Chips and drips must not get between the round housing of a gauge and its flat rear cover, which is 50 mm across. About the housing's centre, the rim to seal against starts at 23.5 mm radius, and four screw bosses, 5.8 mm across, stand at 23.2 mm radius every 90 degrees; round each screw a 3.2 mm stand-off on the cover meets its boss and holds the two faces 0.65 mm apart. The screws are M1.6 in blind holes and should not have to fight the seal, the joint is opened only for repair, and 50,000 seals are used a year.

Small screws and a moulded cover call for a seal that squeezes with little force, so this is closed-cell nitrile sponge, 1 mm thick. The stand-offs press it to 0.65 mm, a 35% squeeze that does not depend on how hard the screws are driven.

It is a flat ring, 50 mm outside to match the cover, which gives 1.5 mm of contact on the rim. Each stand-off sits in a slot 3.6 mm wide that opens to the outer edge. The seal therefore passes inside the screws, on about 1.1 mm of each boss; since the screw holes are blind, they can stay outside it.

The 36 mm bore leaves a 3.4 mm web behind each slot, wide enough to cut cleanly with a steel-rule die and to handle without tearing.

The part in CadQuery (millimetres):

```python
"""Gasket."""

import cadquery as cq

BACK_R = 25
BACK_SCREW_R = 23.2
BACK_ANGLES = (45, 135, 225, 315)
GASKET_T = 1
GASKET_BORE_R = 18
STANDOFF_D = 3.2

slots = (
    cq.Workplane("XY")
    .polarArray(BACK_SCREW_R + 2, BACK_ANGLES[0], 360, len(BACK_ANGLES))
    .slot2D(4 + STANDOFF_D + 0.4, STANDOFF_D + 0.4)
    .extrude(GASKET_T)
)

gasket = (
    cq.Workplane("XY")
    .circle(BACK_R)
    .circle(GASKET_BORE_R)
    .extrude(GASKET_T)
    .cut(slots)
)

result = gasket
```
